Top and one end of a cabinet that carries a robot arm; 400 a year.

- Datum: arm axis (x = 0, y = 0), floor (z = 0).
- Side walls, 500 mm over their outer faces, follow an outer line through x/z = -840/654, -495/853, 295/853, 548/600, 745/600 and 745/68.
- The arm's foot, 252 mm across, stands on a deck under the top.
- Three air unions with 14 mm threads: x = -268, -226, -184, y = -7.
- Pendant holder: four pressed-in M5 nuts with 6.4 mm shanks, at x = -430 and -390, y = ±72.
- Left slope, distance down from its crest / y: stop button 85/-140 and push buttons 339/-200 and 322/195 (22.5 mm holes); touch panel 222/0, body 201 x 281, bezel 220 x 300; two poles 240/±213, each with a 17 mm cable bore and three M6 screws into rails below, on a 46 mm circle, one straight downhill.
- Wiped down often; liquid must not get in.

Five separate sheets would put four cross seams just where liquid runs. I make the whole line from one strip of 304, 2 mm thick and 500 mm wide, with four bends of 2 mm inside radius. Cross joints are left only at the strip's two ends.

All openings are laser cut in the flat. The arm gets a 300 mm hole, which leaves 24 mm round its foot. The panel's cut-out is 202 × 282 mm: half a millimetre of play a side, with 9 mm of bezel lapping over the edge. Air unions get 14.5 mm holes and the pole screws 6.6 mm.

The sheet only seals and locates the poles. Their screws go through it to firmer metal below, as 2 mm would dent under a push. The blank is about 2.3 m long, so its edges are broken by hand and not tumbled.

The part in FreeCAD (millimetres):

```python
"""Roof. One strip over both slopes, the top, the ledge and the far end."""

import FreeCAD as App
import Part
from FreeCAD import Vector
from math import cos, radians, sin, tan

DECK_Z = 850  # mounting face over the floor
CLEAR = {2.5: 2.9, 3: 3.4, 4: 4.5, 5: 5.5, 6: 6.6, 8: 9, 10: 11, 12: 13.5, 16: 17.5}  # ISO 273
SHEET, BEND_R = 2, 2
CABINET_W, CABINET_LEFT, CABINET_RIGHT = 500, -840, 745
DECK_SKIM = 1
TOP_Z = DECK_Z + DECK_SKIM + SHEET
CREST_LEFT, CREST_RIGHT, SLOPE_LEFT, SLOPE_RIGHT, LEDGE_Z = -495, 295, 30, 45, 600
EAVES_Z = TOP_Z - (CREST_LEFT - CABINET_LEFT) * tan(radians(SLOPE_LEFT))
FLOOR_Z, FLOOR_T = 60, 8
SILL_Z = FLOOR_Z + FLOOR_T
DECK_OPENING = 300
AIR_X, AIR_Y, AIR_HOLE = (-268, -226, -184), -7, 14.5
PANEL_HOLE = 22.5  # IEC 60947-5-1 buttons
STOP_AT, BUTTONS_AT, SCREEN_AT, SCREEN_SIZE, POLE_AT = (85, -140), ((339, -200), (322, 195)), (222, 0), (220, 300), (240, 213)
POLE_D = 25
POLE_WALL = 4
POLE_FOOT_CIRCLE = 46
HOLDER_SCREWS = (-410, 0, 40, 144)


def beside(points, distance):
    """The corners of an open outline, moved so far to its left."""
    corners = [Vector(x, y, 0) for x, y in points]
    normals = [Vector(a.y - b.y, b.x - a.x, 0).normalize() for a, b in zip(corners, corners[1:])]
    return [p + (m + n) * (distance / (1 + m.dot(n))) for p, m, n in zip(corners, [normals[0], *normals], [*normals, normals[-1]])]


def polar(r, angle, z=0):
    return Vector(r * cos(radians(angle)), r * sin(radians(angle)), z)


def pos(x, y, z=0):
    return App.Placement(Vector(x, y, z), App.Rotation())


HALF_W = CABINET_W / 2
LEDGE_X = CREST_RIGHT + (TOP_Z - LEDGE_Z) / tan(radians(SLOPE_RIGHT))
ROOF = [(CABINET_LEFT, EAVES_Z), (CREST_LEFT, TOP_Z), (CREST_RIGHT, TOP_Z), (LEDGE_X, LEDGE_Z), (CABINET_RIGHT, LEDGE_Z), (CABINET_RIGHT, SILL_Z)]
SLOPE = App.Placement(Vector(CREST_LEFT, 0, TOP_Z), App.Rotation(Vector(0, 1, 0), -SLOPE_LEFT))
CLINCH_HOLE = 6.4


def on_slope(at):
    return SLOPE * pos(-at[0], at[1])


def folded(points, thickness, radius, side):
    """The section of a bent strip: points are the corners of its face, and the metal lies on that side (1: left)."""
    corners, back = beside(points, 0), beside(points, side * thickness)
    front_r, back_r = [0] * len(corners), [0] * len(corners)
    for k in range(1, len(corners) - 1):
        outside = (corners[k] - corners[k - 1]).cross(corners[k + 1] - corners[k]).z * side > 0
        front_r[k] = radius + thickness * outside
        back_r[k] = radius + thickness * (not outside)

    outline = corners + back[::-1]
    radii = front_r + back_r[::-1]
    edges, last = [], outline[0]
    for before, here, after, r in zip(outline, outline[1:], [*outline[2:], outline[0]], radii[1:]):
        if r:
            a, b = (before - here).normalize(), (after - here).normalize()
            half = a.getAngle(b) / 2
            start, end = here + a * (r / tan(half)), here + b * (r / tan(half))
            middle = here + (a + b).normalize() * (r / sin(half) - r)
            edges += [Part.LineSegment(last, start).toShape(), Part.Arc(start, middle, end).toShape()]
            last = end
        else:
            edges.append(Part.LineSegment(last, here).toShape())
            last = here
    edges.append(Part.LineSegment(last, outline[0]).toShape())
    return Part.Face(Part.Wire(edges))


def pole_screws(d):
    return [App.Placement(polar(d / 2, 180 + 120 * k), App.Rotation()) for k in range(3)]


def grid(x, y, dx, dy):
    return [(x + i * dx / 2, y + j * dy / 2) for i in (-1, 1) for j in (-1, 1)]


round_holes = [(pos(0, 0, TOP_Z), DECK_OPENING), *[(pos(x, AIR_Y, TOP_Z), AIR_HOLE) for x in AIR_X],
               *[(on_slope(at), PANEL_HOLE) for at in (STOP_AT, *BUTTONS_AT)]]
round_holes += [(pos(*p, TOP_Z), CLINCH_HOLE) for p in grid(*HOLDER_SCREWS)]
for side in (-1, 1):
    foot = on_slope((POLE_AT[0], side * POLE_AT[1]))
    round_holes += [(foot, POLE_D - 2 * POLE_WALL), *[(foot * p, CLEAR[6]) for p in pole_screws(POLE_FOOT_CIRCLE)]]

profile = folded(ROOF, SHEET, BEND_R, -1)
profile.rotate(Vector(0, 0, 0), Vector(1, 0, 0), 90)
profile.translate(Vector(0, -HALF_W, 0))
part = profile.extrude(Vector(0, CABINET_W, 0))

tools = [Part.makeCylinder(d / 2, SHEET + 2, Vector(0, 0, -SHEET - 1)).transformed(place.toMatrix()) for place, d in round_holes]

screen_x, screen_y = SCREEN_SIZE[0] - 18, SCREEN_SIZE[1] - 18
screen = Part.makeBox(screen_x, screen_y, SHEET + 2, Vector(-screen_x / 2, -screen_y / 2, -SHEET - 1))
screen = screen.makeFillet(2, [e for e in screen.Edges if e.BoundBox.ZLength > 1])
tools.append(screen.transformed(on_slope(SCREEN_AT).toMatrix()))

result = part.cut(tools)
Part.show(result)
```
